Wanted: the pointer that shows the cut length on the right-hand stop of a saw sled. x runs back from the track's front edge, y from the stop block's blade end toward the blade, z up from the track.

- Scale: millimetre ticks in bright aluminium, across x 38.5 to 43.
- Guide: a groove 10.2 wide on x 38.5, roof at z 8.5, from y 0 back to y −42.
- Two M4 screws come down through the roof to z 1, at y −9 and −33. The first carries a square nut, 7 wide and 2.2 thick, that must clamp the pointer upward and not turn. The second only passes through.
- The stop's face is at y 14.8. The reading edge must line up with it and move at least 5 either way.
- The raised stop arm passes at z 8.9 over x 33.5, rising backward at 30°.

No load but fingers. 500 a year.

The reading edge has to move past two fixed screws, so the pointer is a slotted bar, 72 mm long and 10 wide in the 10.2 groove. The slot is 4.3 wide with centres 58 apart. Its end meets the rear screw with the edge at y 32, and the toe meets the guide at about y 6. That covers 9 mm one way from the stop's face and 17 the other.

The bar alone ends at x 43.5 with a rounded corner, so a toe 4 mm thick carries the edge on to x 47.5, across the millimetre ticks.

Height is 8 mm. Clamped to the roof it clears the scale by 0.5, which keeps the reading close, and its chamfered top passes 0.6 under the raised arm. A channel below, 7.2 wide and 3.5 deep, keeps the nut from turning and hides it. It is milled from 6061-T6 bar and black anodised, to stand out against a bright track.

The part in CadQuery (millimetres):

```python
"""Right pointer.

x runs back from the bar's middle line (x 38.5 in the brief), z up from its underside (z 0.5 in the brief).
y runs from the reading edge away from the blade, opposite to the brief's y.
"""

import cadquery as cq

HANDS = LEFT, RIGHT = -1, 1
EDGE = 0.5  # chamfer on the stops' pieces
CLEAR = {3: 3.4, 3.5: 3.9, 4: 4.3, 5: 5.5, 6: 6.6}
SMALL_R = 1
THUMB = 4
POINTER_L = 72
POINTER_W = 10
POINTER_H = 8
TOE_L, TOE_T, HEEL_R, INSTEP_R = 4, 4, 3, 2.5
POINTER_SLOT = 58
CHANNEL_W = 7.2
CHANNEL_H = 3.5
hand = RIGHT

half = POINTER_W / 2
corners = [(-half, 0), (half + TOE_L, 0), (half + TOE_L, TOE_T), (half, TOE_T), (half, POINTER_L), (-half, POINTER_L)]
pointer = cq.Workplane("XY").polyline([(x, hand * y) for x, y in corners]).close().extrude(POINTER_H)
for (x, y), radius in zip(corners, (HEEL_R, SMALL_R, SMALL_R, INSTEP_R, SMALL_R, SMALL_R)):
    corner = cq.selectors.NearestToPointSelector((x, hand * y, POINTER_H / 2))
    pointer = pointer.edges("|Z").edges(corner).fillet(radius)

middle = cq.Workplane("XY", origin=(0, hand * POINTER_L / 2, 0))
slot = middle.slot2D(POINTER_SLOT + CLEAR[THUMB], CLEAR[THUMB], 90).extrude(POINTER_H)
channel = middle.slot2D(POINTER_SLOT + CHANNEL_W, CHANNEL_W, 90).extrude(CHANNEL_H)
pointer = pointer.cut(slot).faces(">Z").edges().chamfer(EDGE).cut(channel)

result = pointer
```
